Inside a robot's elbow, a small servo motor drives a reducer through a short toothed belt. This part carries the motor and lets the belt be tightened. Datum: motor axis, x toward the driven pulley.

- Motor: 38 mm square, 0.5 kg, with a 30 mm spigot 2.5 mm high and four M3 clearance holes on a 42 mm circle, at 45° to x. Its screws go in from the motor's side.
- Casing: two flat ledges with M3 threads at x = 7 and -8 mm, y = ±28 mm.
- Room on the ledges: x from -22 to 24 mm, y within ±39 mm.
- The motor must shift 2 mm each way along x.
- Belt pull on the shaft: up to 100 N.
- Closed, greasy space; 600 a year.

A flat plate does the whole job, so it is laser cut from 3.04 mm steel and zinc plated. It measures 39 x 68 mm with 5 mm corners, and stays inside the ledges' room at both ends of its travel.

The thickness suits both motor fits. The 2.5 mm spigot doesn't come through, and the M3 threads get six turns, about one screw diameter, which is enough in steel. The laser leaves a 28 mm hole, which is then bored to 30 mm, because the spigot sets the shaft's place and a cut edge is too rough for that. The four motor threads are tapped in the same set-up.

Four slots, 3.4 mm wide and 7.4 mm long, lie along x over the casing's threads. They give the 2 mm each way and keep the plate square to the belt as it slides. At y = ±28 mm the screw heads clear the motor's sides by 6 mm, so a key reaches them with the motor in place.

CAD program (CadQuery, mm):

```python
"""J4 motor plate."""

import cadquery as cq

SIDES = (1, -1)  # left, right
CLEAR = 3.4
LEAD_IN = 0.5
PLATE = 3.04
TENSION = 2  # a motor plate slides so far each way
PCD, SCREW, PILOT = 42, 3, 30
J4_PLATE_SCREWS = [(x, s * 28) for x in (7, -8) for s in SIDES]  # from the motor's axis

result = (
    cq.Workplane("XY")
    .center(0.5, 0)
    .rect(39, 68)
    .extrude(PLATE)
    .edges("|Z")
    .fillet(5)
    # motor pilot
    .faces(">Z")
    .workplane(origin=(0, 0, 0))
    .hole(PILOT)
    .faces("<Z")
    .edges(cq.selectors.RadiusNthSelector(-1))
    .chamfer(LEAD_IN)
    # motor screws
    .faces(">Z")
    .workplane(origin=(0, 0, 0))
    .polarArray(PCD / 2, 45, 360, 4)
    .hole(SCREW)
    # slots along the belt
    .faces(">Z")
    .workplane(origin=(0, 0, 0))
    .pushPoints(J4_PLATE_SCREWS)
    .slot2D(2 * TENSION + CLEAR, CLEAR)
    .cutThruAll()
)
```
